- Cools one side of a hot vacuum chamber with forced air.
- Needed: about 175 W at no more than 25 K above the incoming air.
- Datum: centre of the seat milled on the chamber's side, on its face; x along the depth, y up, z outward.
- Chamber side: 113 high; flat seat 174 long, centred on the datum. Paste fills the joint.
- M4 threads in the chamber at x = -75, 0, 75 and y = ±50.5.
- Air duct round the sink: inner faces at x = ±85 and z = 50; it ends at y = 30.5.
- Air: 33 m³/h, rising from below, from a room of up to 28 °C.
- 300 a year.

At 33 m³/h the air itself can take only 33/3600 × 1.2 × 1005 ≈ 11 W/K, and the job needs 7. So the fins must bring the air close to their own temperature, which calls for many thin ones. I use 67 fins, 0.6 thick at a pitch of 2.5, 45 high and 75 long: 0.45 m² in all. I expect 8 W/K, still to be tested.

Gaps of 1.9 mm at 45 mm depth are too narrow for ordinary extrusion. The fins are skived up from a milled 6063 bar, in one piece with the base, and the base is skimmed flat afterwards for a thin layer of paste.

The base is 166 × 113 × 4. Fins run from y = -44.5 to the duct's end at 30.5, leaving plain ears below and above for six screws. The tips stop 1 mm short of the duct, so little air slips past.

The part in FreeCAD (millimetres):

```python
"""Heat sink. Its base lies on z = 0, bedded in heat-sink paste on the chamber's side; y points up."""

import FreeCAD as App
import Part
from FreeCAD import Vector

CLEARANCE = {2.5: 2.9, 3: 3.4, 4: 4.5, 5: 5.5, 6: 6.6}
ROOM_H = 89
WALL = 12
BODY_H = ROOM_H + 2 * WALL
BRACKET_Y = 125
COOLER_L = 166
COOLER_T = 4
COOLER_SCREW_PITCH = 75
FINS, FIN_T, FIN_PITCH, FIN_H, FIN_L = 67, 0.6, 2.5, 45, 75
COOLER_SCREW_Y = [BRACKET_Y + k * COOLER_SCREW_PITCH for k in (-1, 0, 1)]
COOLER_SCREWS = [(y - BRACKET_Y, s * (BODY_H - WALL) / 2) for s in (-1, 1) for y in COOLER_SCREW_Y]  # into the edges of floor and roof

cooler = Part.makeBox(COOLER_L, BODY_H, COOLER_T, Vector(-COOLER_L / 2, -BODY_H / 2, 0))
holes = [Part.makeCylinder(CLEARANCE[4] / 2, COOLER_T + 2, Vector(x, y, -1)) for x, y in COOLER_SCREWS]
cooler = cooler.cut(holes)
fins = [
    Part.makeBox(FIN_T, FIN_L, FIN_H, Vector(k * FIN_PITCH - COOLER_L / 2, -ROOM_H / 2, COOLER_T))
    for k in range(FINS)
]
cooler = cooler.multiFuse(fins).removeSplitter()

result = cooler
Part.show(result)
```
